- The dust bin of a sweeping robot has a lid that is plugged in by hand and lifted off daily. This seal closes the joint and holds the lid by friction.
- Datum: the inner face of the bin's front wall, on the centre line.
- Bin mouth, inside: 181 mm wide; the back is an arc of 173 mm radius about a point 28.5 mm ahead of the datum. Corners are 2.5 mm in front and 18 mm behind.
- Lid: a skirt 3.5 mm deep runs round inside the mouth, 2.1 mm from the wall.
- Load: the fan's suction, which also draws the lid down.
- Fine dust; emptied every day.
- 1,500 a year.

Suction already pulls the lid shut, so the seal needs little force; it has to fill the 2.1 mm gap everywhere and let go by hand. Soft foam does both.

The section is a plain square, 3 × 3 mm. In the gap it is squeezed by 0.9 mm, or 30%, which takes up the tolerance of two mouldings and gives enough friction to keep the lid in. A height of 3 mm stays within the 3.5 mm skirt, so the foam does not hang down into the dust.

The ring follows the mouth's outline and is cut in one piece on a steel-rule die. A strip bent round would leave a butt joint to leak, and would buckle at the tight front corners. It is glued to the skirt and comes away with the lid.

The part in CadQuery (millimetres):

```python
"""Lid seal, uncompressed and the way up that it is used. Its underside lies on z = 0, and y points to the back of the bin; the datum, the inner face of the bin's front wall, is at y = 43.5."""

import math
import cadquery as cq

REAR_Y = 15
BIN_X = 92.5
BIN_Y = 41.5
BIN_R = 175
BIN_WALL = 2
LID_SEAL, LID_GAP = 3, 2.1  # a square foam ring, squeezed by 30%


def bin_plan(inset):
    """The bin's outline at the mouth, that far inside its outer skin and as thick as the seal; its back is an arc."""
    half, front, radius = BIN_X - inset, BIN_Y + inset, BIN_R - inset
    corner_y = REAR_Y + math.sqrt(radius**2 - half**2)
    return (
        cq.Workplane("XY")
        .moveTo(-half, front)
        .lineTo(half, front)
        .lineTo(half, corner_y)
        .threePointArc((0, REAR_Y + radius), (-half, corner_y))
        .close()
        .extrude(LID_SEAL)
        .edges("|Z").edges(">Y").fillet(20 - inset)
        .edges("|Z").edges("<Y").fillet(max(4.5 - inset, 0.8))
    )


seal = bin_plan(BIN_WALL + LID_GAP - LID_SEAL).cut(bin_plan(BIN_WALL + LID_GAP))

result = seal
```
